- Seats one suited astronaut in an open lunar rover; four are needed a year.
- Datum: x back from the front axle, y from the seat's mid-plane, z up from the top of the seat rails.
- Two rails, 40 mm wide, run under it at y ±240. They have M8 threads at x 80, 525 and 740; the pair at x 525 also holds the lap belt's end fittings.
- The suit's backpack, 500 mm wide and 270 mm deep, must rest behind the hips and not slide sideways.
- A console stands at y 285 on one side.
- Side plates will be welded on between base and back, up to z 320.
- Weight of the suited person: 400 N.
- Vacuum, dust, −170 to +120 °C.

One folded sheet can make foot, pan, shelf and back, so I cut it from 3 mm 5052-H32, which bends without cracking and welds to the side plates.

At 540 mm wide it covers both rails and leaves 15 mm to the console. The pan's top stands 78 mm high in front and falls to 48 mm, so the sitter settles backward. Behind it a 300 mm shelf lies flat on the rails, under the backpack. The back rises 620 mm with a lean of 6°. Its edges fold forward as 110 mm wings, which stop the pack from sliding out and stiffen the sheet.

The front riser works as a beam between the rails. With half the weight at its middle, 200 × 0.48 / 4 = 24 N m gives about 9 MPa.

Six 9 mm holes match the rails' threads.

The backpack reaches out to y ±250 and forward to x 507. On the bare shelf it would stand on the screws' heads and on the belt's end fittings, up to 7.4 mm above the sheet, and pinch the belt. So two 6061 bars, 20 mm wide and 10 mm high, are welded to the shelf at y ±190, from x 510 to 770. They carry the pack 2.6 mm clear of the highest heads. I ask the belt's designer for end fittings that lead the webbing outward from their screws at y ±240, so that it rises outside the pack, in the 20 mm that are left to the seat's edge.

Square corners and raw edges could cut a pressure suit. So the free corners of wings, back and foot have a radius of 13 mm. All edges of the blank are rounded to 1 mm on both faces before it is folded, and the bars' edges before they are welded on.

CAD program (build123d, mm):

```python
"""Seat."""

import math
from build123d import *

X, Y, Z = Vector(1, 0, 0), Vector(0, 1, 0), Vector(0, 0, 1)
UP = (Align.CENTER, Align.CENTER, Align.MIN)
DOWN = (Align.CENTER, Align.CENTER, Align.MAX)
PANEL = 3
CLEAR = {3: 3.4, 4: 4.5, 5: 5.5, 6: 6.6, 8: 9, 10: 11, 12: 13.5}
BEND_RADIUS = {2: 2, 3: 4, 4: 5, 6: 8}
SEAT_RAIL_Y = 240
SEAT_W = 540
SEAT = [(62, 0), (105, 0), (95, 75), (430, 45), (480, 0), (780, 0), (850, 620)]
SEAT_HOLES = [Pos(x, s * SEAT_RAIL_Y, PANEL) for x in (80, 740) for s in (-1, 1)]
BELT_X = 525
BELT_HOLES = [Pos(BELT_X, s * SEAT_RAIL_Y, 2 * PANEL) for s in (-1, 1)]
BAR, BAR_X, BAR_Y = (260, 20, 10), 640, 190  # two welded bars lift the backpack over the screws' heads and the belt's end fittings
CORNER_R = 13  # of the free corners, for the pressure suit; all edges are also rounded to 1 mm, before folding and welding


class Bow(Vector):
    """A point that an outline passes in an arc."""


def outline(points):
    """The flat face inside these points."""
    ring, edges, k = [p if isinstance(p, Vector) else Vector(p) for p in (*points, points[0])], [], 0
    while k < len(points):
        step = 2 if isinstance(ring[k + 1], Bow) else 1
        edges.append(Edge.make_three_point_arc(*ring[k:k + 3]) if step == 2 else Edge.make_line(*ring[k:k + 2]))
        k += step
    return Face(Wire(edges))


def flange(a, b, way, length, inset=0):
    """The outline of a flange on the edge from a to b."""
    along = (b - a).normalized()
    out = (way - along * way.dot(along)).normalized() * length
    a, b = a + along * inset, b - along * inset
    return [a, b, b + out, a + out]


def strip(section, along):
    """The facets of a folded section that runs along a vector."""
    return [[a, b, b + along, a + along] for a, b in zip(section, section[1:])]


def fold(t, out, *facets):
    """Adds a sheet folded to these facets, with the usual inside radius. They outline one of its faces, the first looks toward out, and each shares an edge with an earlier one."""
    sides = lambda f: list(zip(f, [*f[1:], f[0]]))
    turning = [sum((a.cross(b) for a, b in sides(f)), Vector()).normalized() for f in facets]
    normals, faces, bends = [turning[0] * math.copysign(1, turning[0].dot(out))], [outline(f) for f in facets], []

    def shared(a, b, c, d):
        e = (b - a).normalized()
        low, high = sorted(((c - a).dot(e), (d - a).dot(e)))
        return max((c - a).cross(e).length, (d - a).cross(e).length) < 1e-4 and min(high, (b - a).length) - max(low, 0) > 1

    for k in range(1, len(facets)):
        j, a, b, c, d = next((j, a, b, c, d) for j in range(k) for a, b in sides(facets[k]) for c, d in sides(facets[j]) if shared(a, b, c, d))
        leaves, enters = -turning[j].cross(d - c).normalized(), turning[k].cross(b - a).normalized()
        angle, axis, convex = leaves.get_angle(enters), leaves.cross(enters).normalized(), enters.dot(normals[j]) < 0
        normals.append(normals[j].rotate(Axis((0, 0, 0), axis), angle))
        radius = BEND_RADIUS[t] + t * convex
        setback = radius * math.tan(math.radians(angle / 2))
        for i, p, q, inward in ((j, c, d, -leaves), (k, a, b, enters)):
            faces[i] = (faces[i] - outline(flange(p - inward, q - inward, inward, setback + 1, -6 * setback))).face()
        bends.append((j, k, a - leaves * setback, a + enters * setback, leaves, enters, axis, angle, -radius if convex else radius))
    solids = [Solid.extrude(face, normal * -t) for face, normal in zip(faces, normals)]
    for j, k, start, end, leaves, enters, axis, angle, radius in bends:
        reach = [[(Vector(v) - start).dot(axis) for v in faces[i].vertices() if abs((Vector(v) - p).dot(way)) < 1e-4] for i, p, way in ((j, start, leaves), (k, end, enters))]
        root = flange(start + axis * max(map(min, reach)), start + axis * min(map(max, reach)), -normals[j], t)
        solids.append(Solid.revolve(outline(root), angle, Axis(start + normals[j] * radius, axis)))
    add(solids[0].fuse(*solids[1:], tol=1e-4) if bends else solids[0])


def drill(seats, d, depth=14):
    """Cuts a hole down from each place where a screw's head bears."""
    with Locations(*seats):
        Cylinder(d / 2, depth, align=DOWN, mode=Mode.SUBTRACT)


facets = strip([Vector(x, -SEAT_W / 2, z) for x, z in SEAT], Y * SEAT_W)
back = facets[-1]
wings = [flange(back[0], back[1], -X, 110, 70), flange(back[3], back[2], -X, 110, 70)]
corners = [facets[0][0], facets[0][3], back[1], back[2], *(p for wing in wings for p in wing[2:])]  # the free ones of foot, back and wings
with BuildPart() as shell:  # the shelf and the wings take the suit's backpack
    fold(PANEL, -Z, facets[4], *facets[3::-1], back, *wings)
    short = [e for e in shell.edges() if abs(e.length - PANEL) < 0.01]  # the edges through the sheet
    fillet([min(short, key=lambda e: (e.center() - p).length) for p in corners], CORNER_R)
    with Locations(*((BAR_X, s * BAR_Y, PANEL) for s in (-1, 1))):
        Box(*BAR, align=UP)
    drill(SEAT_HOLES + BELT_HOLES, CLEAR[8])

result = shell.part
```
